Please design the pin that carries current from a power module into a gel tank, at up to 150 V and 300 mA. It also clamps the electrode's seal, and it bears half the module's weight when someone lifts the tank: 2 N, centred 51 mm from the nut's face.

All distances start at the floor of the plastic shroud that the pin tightens against. Behind it, a 4.2 mm hole leads through shroud, tank wall and electrode holder to a closed M4 nut, which starts 9.4 mm back and has 4.8 mm of thread. Tightening takes 0.3 N m, with a tool that must fit the shroud's 11.8 mm bore.

In front, the pin acts as a standard 4 mm laboratory plug. It passes a mouth 5.6 mm wide and 4.6 mm high, 9 mm ahead, then two spring leaves that grip it 14.1 mm ahead. The socket's back is at 27.5 mm. Contact must last through the first 5 mm of undocking. Salty drips and wet gloves are normal. Quantity: 10,000 a year.

Plug, hexagon and stud are one piece, turned from 7 mm hexagon brass bar, so current and bending cross no joint. The bar supplies the flats, and a 7 mm nut driver fits the shroud's bore. Gold plating keeps salty damp from corroding the contact surface.

The stud is 13.5 mm long. It enters the nut by 13.5 - 9.4 = 4.1 mm and stops 0.7 mm short of the thread's end, so the hexagon clamps before the stud bottoms. Only the last 6 mm is threaded; the shank is plain through the tank's wall. The thread's root, about 3.1 mm, is the weakest section: 2 N x 51 mm / 3.0 mm³ = 34 MPa in bending. Tightening adds about 0.3 N m / (0.2 x 4 mm) = 375 N, or 50 MPa there; the sum is still low for brass.

Forward of the 3 mm hexagon, the plug is 19 mm long. Its full 4 mm diameter ends 19.5 mm from the shroud's floor, 5.4 mm past the leaves' grip, which covers the 5 mm of undocking. The last 2.5 mm tapers at 15 degrees to a rounded nose that spreads the leaves gradually.

The model, in CadQuery:

```python
"""Plug pin. From z = 0 up: hexagon and 4 mm plug. Down: an M4 stud, plain where it passes the walls."""

from math import cos, radians, sin, tan
import cadquery as cq

PIN_D, PIN_L, PIN_AF, PIN_HEX = 4, 19, 7, 3
NOSE_L, NOSE_ANGLE, NOSE_R = 2.5, 15, 1
NOSE_D = PIN_D - 2 * NOSE_L * tan(radians(NOSE_ANGLE))
THREAD_CHAMFER = 0.5
STUD_L = 13.5

tip = PIN_HEX + PIN_L
# distance from the nose's sharp corner to the ends of its rounding
nose_t = NOSE_R * tan(radians(90 - NOSE_ANGLE) / 2)

pin = (
    cq.Workplane("XZ")
    .moveTo(0, -STUD_L)
    .lineTo(PIN_D / 2 - THREAD_CHAMFER, -STUD_L)
    .lineTo(PIN_D / 2, -STUD_L + THREAD_CHAMFER)
    .lineTo(PIN_D / 2, tip - NOSE_L)
    .lineTo(NOSE_D / 2 + nose_t * sin(radians(NOSE_ANGLE)), tip - nose_t * cos(radians(NOSE_ANGLE)))
    .tangentArcPoint((NOSE_D / 2 - nose_t, tip), relative=False)
    .lineTo(0, tip)
    .close()
    .revolve(360, (0, 0, 0), (0, 1, 0))
)
hexagon = cq.Workplane("XY").polygon(6, PIN_AF / cos(radians(30))).extrude(PIN_HEX)

result = pin.union(hexagon)
```
